The knuckles of a robotic hand need a plain bearing. Each knuckle has an M3 screw that draws two supports together, with a washer inside each, and a finger plate that must still swing between them.

What it meets:
- the finger plate, acrylic, 4 mm thick but anywhere from 3.7 to 4.3, with a 5 mm reamed bore;
- the two washers, 9 mm across, which the screw clamps against its ends;
- shim rings of 5 x 10 mm, in steps of 0.1 mm, which the fitter may add beside the plate.

The plate should end up with 0.1 mm of side play. It swings through 70°, with up to 80 N from the drive and linkage, and 300 N at rest if the finger is pushed back hard. There is no lubrication. Five go in each hand: 2,500 a year.

The screw has to be tight while the plate stays free, so the sleeve must be longer than the thickest plate. I make it 4.4 mm: 4.3 for the plate and 0.1 for play. Thinner plates get shims, up to 0.6 mm.

It is turned from C360 brass bar, which cuts cleanly and runs dry against acrylic, with 3 µm of nickel on top. The outside is 4.96 mm, giving 0.04 mm in the bore. The inside is 3.1 mm, close on the M3 screw so that the knuckle stays centred.

Pressure is no concern. The thinnest plate bears on 3.4 mm, as its bore has a 0.3 mm chamfer on one side. The drive and linkage give 80/(5 x 3.4) = 4.7 MPa there, and a hard push 18 MPa at rest.

One outer edge has a 0.3 mm chamfer, so it enters the acrylic without scraping it. The other end stays square.

The part in CadQuery (millimetres):

```python
"""Knuckle sleeve."""

import cadquery as cq

SEGMENT_T = 4               # finger plate
SEGMENT_SCATTER = 0.3
PLAY = 0.05                 # beside each running plate, set joint by joint, so that its washers take a side knock and not its bore
LEAD_IN = 0.3               # chamfer of the plate's bore and of the sleeve
KNUCKLE_SHIM_T = SEGMENT_SCATTER    # on a sheet of true size; from none to twice as much, in steps of 0.1
BORE_D = 5
FIT = 0.04
SLEEVE_BORE, SLEEVE_L = 3.1, SEGMENT_T + KNUCKLE_SHIM_T + 2 * PLAY

d = BORE_D
bore = SLEEVE_BORE
length = SLEEVE_L
lead_in = LEAD_IN

bush = (
    cq.Workplane("XY")
    .circle((d - FIT) / 2)
    .extrude(length)
    .faces("<Z")
    .edges()
    .chamfer(lead_in)
    .faces(">Z")
    .workplane()
    .hole(bore)
)

result = bush
```
